- Guides pills from a hand-lifted lid into one wheel pocket; keeps pills and drips out of the robot's head.
- Datum: x from the pocket's middle, y above the wheel axis, z rearward from the frame's rear face.
- Pocket inlet: 15.2 wide, z 15.4 to 42.
- A sliding shutter below: top at y 84.9, sweeps x ±36, z 1.7 to 46.5. A pinion pushes its rack up near x 0, z 2 to 7. Two fingers reach forward from its ends past z 0, and never come within x ±7. It runs on a land of the frame, x ±14.5, whose top is at y 82.4 at the rear; this piece's rear wall stands there too.
- The wheel's inlet slide has a 3.2 mm dog, which comes in from the rear at (-12.5, 82.3) and stops in the shutter at z 43 to 46.
- Lid opening: x ±28.8, z 1 to 55, and for the lid's nose x ±10.3, z -18 to 1. Lid underside falls from y 107 in front to 95 behind; the shut lid needs a stop.
- Lid pivot: y 106.3, z -5.5; its 20 mm wide nose sweeps 12.5 round it. The shells' sockets for its stubs, 7.3 across, start at x ±10.4.
- Two 2.9 mm screws into the frame at (±37, 92.5).
- With power dead, a carer pushes a bolt back with a 1.5 mm wire through (-28.8, 92.6, 42.8), falling 35° outward. Others must not.
- Food contact; 20,000 a year.

One clear copolyester moulding guides the pills and covers the opening. Its hopper narrows to a throat 14.8 x 25 mm, just inside the pocket's inlet. One side is upright and the other slopes, so pills queue instead of bridging between two slopes.

Round the hopper an apron closes the lid's opening, 3.5 mm under the outer skin. Ahead of it a trough of radius 13.4 mm clears the lid's nose and catches drips there. Two small posts stop the shut lid.

By itself the apron doesn't keep drips out. It falls to the sides and the rear like the skin, and ends without a lip about 1 mm past the opening, so what seeps in round the lid would run over its edge into the head. So once the shells are on, a bead of neutral-curing food-grade silicone closes the 0.5 mm between apron and shell all round, with only a thin skin across the wire's groove, which the wire pierces. The bead is laid and cures with the lid open, and is laid anew after the wire or a repair has broken it. The trough isn't tight by itself either: the slots in its sides leave just under 0.5 mm round the shells' sockets, and drips could creep out along these. Food-grade silicone grease fills the slots before the shells go on; a bead there would glue the lid's stubs.

The underside is the shutter's track, with 0.2 mm over the plate. Above the rack the piece is hollow; a 1.2 mm rib comes down to the track's level there and holds the teeth in mesh against the pinion's push.

The wire gets a 1.6 mm groove along its line. A security screw, in a boss of this piece, blocks it for anyone without the key. The groove's floor lies 0.9 mm below the wire's axis. On the axis itself, the shell's inner edge at (-28.8, 94.1) would leave only 1.2 mm square to that floor, and the wire wouldn't pass even with the screw out; this way just under 2 mm are left.

Walls are 1.8 mm, the hopper's 1.6 to 2 mm; under the wire's groove, 1.1 mm is left at the corner of the shutter's track. The ears' screw holes are slots, open at the top. Everything draws up or down, so the mould has no slides.

The part in CadQuery (millimetres):

```python
"""Fill chute. A hopper in an apron, and a trough ahead of it: they close the whole opening under the lid to pills, and to drips once the apron's edge and the slots round the shells' sockets are sealed.

x and y are the brief's, but LID_PIVOT and all that is in HEAD count y from the face's centre, 4 higher. z is the depth behind the robot's face: the brief's z 0 lies at 48.5 here."""

import math
import cadquery as cq

DROP = 4  # the wheel's axis lies below the face's
DRAFT = 0.6
SLOPE = math.tan(math.radians(DRAFT))
PLAY = 0.3
BIG_CLEAR = 3.2
SMALL = 2.2
SMALL_PILOT = 1.8
SEAM = 12
BACK = 109
SIDE_ROWS = [(2, 110, 0), (22, 109.8, 0.1), (42, 108.6, 0.6), (62, 106.2, 1.4), (82, 102.7, 2.5), (102, 97.4, 3.6), (122, 90.4, 4.7), (142, 82, 5.8), (162, 72, 6.9)]  # depth, radius, drop
SCOOP_Z, SCOOP_DEEP, SCOOP_R, SCOOP_LEAN = 43, 1.5, 150, 7  # the oval dish in the crown
FLOOR = 46
FLOOR_BACK = 48.5
TEETH_FRONT = 50.2
WEB = 56
INLET = 7.6
STROKE = 25
SHUTTER_LEFT = -36
SHUTTER_BACK = 95
LAND_Y = 82.8
CHUTE_Y, CHUTE_WALL, THROAT_Z, CHUTE_SCREWS = 85.1, 1.8, (65, 90), [(-37, 92.5), (37, 92.5)]
DOG_D = 3.2
DOG_X = -STROKE / 2
HOPPER, HOPPER_SIDE = [(25, 109.5, 48.2), (18, 101, 97.5)], 8.3  # its mouth's reach, height and depth, front and rear; the other side is upright, so that pills queue
TROUGH_R, TROUGH_HALF = 13.4, 10.6  # under the lid's nose
RELEASE, RELEASE_SLOPE, RELEASE_W = (-28.8, 92.6), 35, 1.6  # if all power fails, a wire follows this groove to push the door's bolt back
PLUG_X, PLUG_SEAT = -26.2, 92.8  # a security screw stops that groove, and only the carer has its key
APRON, APRON_HALF, APRON_BACK, LID_RESTS = 3.5, 29.8, 104, [(-25, 84), (25, 84)]  # it lies this far under the skin
LID_TONGUE = 10
LID_WALL = 2.5
LID_PIVOT = (102.3, SCOOP_Z)
SOLENOID_SEAT = 85
SOLENOID_AXIS = 6.3
BOLT_Z = SOLENOID_SEAT + SOLENOID_AXIS


def slab(x, y, z):
    size = [b - a for a, b in (x, y, z)]
    return cq.Workplane(origin=(x[0], y[0], z[0])).box(*size, centered=False)


def oblong(x, y):
    return [(x[0], y[0]), (x[1], y[0]), (x[1], y[1]), (x[0], y[1])]


def grown(points, by):
    """A polygon with each side moved outward."""
    p = [cq.Vector(x, y, 0) for x, y in points]
    sides = list(zip(p, p[1:] + p[:1]))
    turn = math.copysign(1, sum(a.cross(b).z for a, b in sides))
    out = [(b - a).normalized().cross(cq.Vector(0, 0, turn)) for a, b in sides]
    return [q + (m + n) * (by / (1 + m.dot(n))) for q, m, n in zip(p, out[-1:] + out, out)]


def wall(x, y, root, tip, plane="ZX"):
    """A drafted block, which is its size at the tip."""
    width, height = abs(x[1] - x[0]), abs(y[1] - y[0])
    grow = 2 * abs(tip - root) * SLOPE
    return (
        cq.Workplane(plane)
        .center(sum(x) / 2, sum(y) / 2)
        .workplane(offset=root)
        .rect(width + grow, height + grow)
        .workplane(offset=tip - root)
        .rect(width, height)
        .loft(ruled=True)
    )


def scoop(inset):
    """What the dish takes from the crown, in HEAD; its floor falls to both sides by the draft."""
    radius, drop = outer_radius(SCOOP_Z)
    lean = math.radians(SCOOP_LEAN)
    y = radius - drop + (SCOOP_R - SCOOP_DEEP) * math.cos(lean)
    z = SCOOP_Z + (SCOOP_R - SCOOP_DEEP) * math.sin(lean)
    return (
        cq.Workplane("YZ", origin=(-30, y, z))
        .circle(SCOOP_R + inset + 30 * SLOPE)
        .workplane(offset=30)
        .circle(SCOOP_R + inset)
        .workplane(offset=30)
        .circle(SCOOP_R + inset + 30 * SLOPE)
        .loft(ruled=True)
    )


def crown(inset):
    """The head's round body without its rear face, that far inside the skin, with y from the wheel's axis."""
    rings = [
        cq.Wire.makeCircle(r - inset, cq.Vector(0, 0, 0), cq.Vector(0, 0, 1)).moved(
            cq.Location(cq.Vector(0, -drop, depth), cq.Vector(0, 0, 1), -90)
        )
        for depth, r, drop in SIDE_ROWS
    ]
    return cq.Workplane(obj=cq.Solid.makeLoft(rings)).cut(scoop(inset)).translate((0, DROP, 0))


def outer_radius(depth):
    """The head's radius and drop at a depth."""
    a, b = next((a, b) for a, b in zip(SIDE_ROWS, SIDE_ROWS[1:]) if depth <= b[0])
    return [u + (v - u) * (depth - a[0]) / (b[0] - a[0]) for u, v in zip(a[1:], b[1:])]


def hopper(grow):
    """The chute's hopper, from its throat to its mouth."""
    (w0, y0, z0), (w1, y1, z1) = HOPPER
    mouth = grown([(z0, -w0), (z1, -w1), (z1, HOPPER_SIDE), (z0, HOPPER_SIDE)], grow)
    throat = grown(oblong(THROAT_Z, (-INLET + 0.2, INLET - 0.2)), grow)
    height = lambda z: y0 + (y1 - y0) * (z - z0) / (z1 - z0)
    low = cq.Wire.makePolygon([cq.Vector(p.y, CHUTE_Y, p.x) for p in throat], close=True)
    high = cq.Wire.makePolygon([cq.Vector(p.y, height(p.x), p.x) for p in mouth], close=True)
    slope = cq.Plane(origin=(0, LID_PIVOT[0] + DROP - 4.8, FLOOR_BACK), xDir=(1, 0, 0), normal=(0, 3, 1))  # under the lid's knuckle
    reach = LID_TONGUE + PLAY + grow
    return cq.Workplane(obj=cq.Solid.makeLoft([low, high], True)).union(
        wall((-reach, reach), (-12 - grow, 5 + grow), 10, -grow, slope)
    )


def bay(r, half_width):
    """A round-bottomed channel about the lid's pivot, open at the top."""
    y, z = LID_PIVOT[0] + DROP, LID_PIVOT[1]
    return (
        cq.Workplane("YZ")
        .moveTo(y + 10, z - r)
        .lineTo(y, z - r)
        .threePointArc((y - r, z), (y, z + r))
        .lineTo(y + 10, z + r)
        .close()
        .extrude(half_width, both=True)
    )


def trough(grow, lean):
    """The room that the lid's nose sweeps; lean is the draft of its sides."""
    half, (low, high) = TROUGH_HALF + grow, (CHUTE_Y, CHUTE_Y + 30)[::lean]
    plan = wall((SEAM, FLOOR_BACK + grow), (-half, half), low, high)
    return bay(TROUGH_R + grow, 2 * TROUGH_HALF).intersect(plan)


half, back, top = -SHUTTER_LEFT + PLAY, SHUTTER_BACK + 0.15, CHUTE_Y + CHUTE_WALL
high, front = CHUTE_Y + 25, FLOOR_BACK + 25 * SLOPE


def groove(x, lift):
    return x, RELEASE[1] + (x - RELEASE[0]) * math.tan(math.radians(RELEASE_SLOPE)) + lift


def above_groove(lift, half_width):
    """All that lies over the release wire's path."""
    return (
        cq.Workplane("XY", origin=(0, 0, BOLT_Z))
        .polyline([groove(-45, lift), groove(-25, lift), (-25, high), (-45, high)])
        .close()
        .extrude(half_width, both=True)
    )


UP = cq.Vector(0, 1, 0)

hollow = (
    wall((front + CHUTE_WALL, back - 0.3), (CHUTE_WALL - APRON_HALF, APRON_HALF - CHUTE_WALL), CHUTE_Y, high)
    .union(wall((back + CHUTE_WALL + 0.3, BACK), (-half, half), CHUTE_Y - 1, high))
    .intersect(crown(APRON + CHUTE_WALL))
    .cut(hopper(CHUTE_WALL + 0.2))
    .cut(cq.Workplane(obj=cq.Solid.makeCone(3, 3.6, 20, cq.Vector(PLUG_X, CHUTE_Y + 0.6, BOLT_Z), UP)))  # the security screw's boss
    .cut(wall((FLOOR, THROAT_Z[0]), (-0.6, 0.6), high, CHUTE_Y))  # this rib holds the rack in mesh
)

apron = (
    wall((front, APRON_BACK), (-APRON_HALF, APRON_HALF), CHUTE_Y, high)
    .union(trough(CHUTE_WALL, 1))
    .union(wall((BOLT_Z - RELEASE_W - 0.2, BOLT_Z + RELEASE_W + 0.2), (-half - 1, -APRON_HALF + 1), top - 0.5, high))
    .cut(above_groove(1.3, 3))
    .intersect(crown(APRON))
)
for x, z in LID_RESTS:
    rest = cq.Workplane(obj=cq.Solid.makeCone(1.7, 1.3, 20, cq.Vector(x, top, z), UP))
    apron = apron.union(rest.intersect(crown(LID_WALL)).cut(crown(APRON + 1)))

chute = (
    slab((-half - CHUTE_WALL, half + CHUTE_WALL), (LAND_Y - 0.4, top), (FLOOR_BACK, back + CHUTE_WALL))
    .edges("|Y and >Z")
    .fillet(4 + CHUTE_WALL)
)
track = slab((-half, half), (CHUTE_Y - 5, CHUTE_Y), (back - 60, back)).edges("|Y").fillet(4)  # the shutter's track
plug = (
    cq.Workplane("ZY", origin=(PLUG_X, PLUG_SEAT, BOLT_Z))
    .polyline([(0, -5.5), (SMALL_PILOT / 2, -5.5), (SMALL_PILOT / 2, 0), (SMALL + 0.05, 0), (SMALL + 0.15, 6), (0, 6)])
    .close()
    .revolve(360, (0, 0), (0, 1))
)
chute = (
    chute.cut(track)
    .union(slab((-6.5, 6.5), (LAND_Y - 0.4, top), (FLOOR_BACK, TEETH_FRONT - 0.15)))  # its front guide
    .cut(slab((DOG_X - DOG_D, DOG_X + DOG_D), (LAND_Y - 1, CHUTE_Y), (back - 1, BACK)))  # the inlet slide's dog passes here
    .union(apron)
    .cut(hopper(0))
    .cut(hollow)
    .cut(trough(0, -1))
    .cut(bay(4.1, TROUGH_HALF + 3))  # for the sockets of the lid's stubs
    .cut(above_groove(-0.9, RELEASE_W / 2))  # its floor lies half a wire under the wire's axis
    .cut(plug)
)
for x, y in CHUTE_SCREWS:  # slotted ears
    ear = wall((FLOOR_BACK + 0.1, FLOOR_BACK + 2), (x - math.copysign(6, x), x + math.copysign(3.6, x)), top, y + 3.5)
    screw = cq.Workplane("XY", origin=(x, y, FLOOR))
    hole = screw.circle(BIG_CLEAR / 2).extrude(WEB - 3 - FLOOR)
    slot = (
        cq.Workplane("XY", origin=(x, y, FLOOR))
        .polyline([(-BIG_CLEAR / 2, 0), (BIG_CLEAR / 2, 0), (1.8, 5), (-1.8, 5)])
        .close()
        .extrude(7)
    )
    chute = chute.union(ear).cut(hole).cut(slot)

result = chute
```
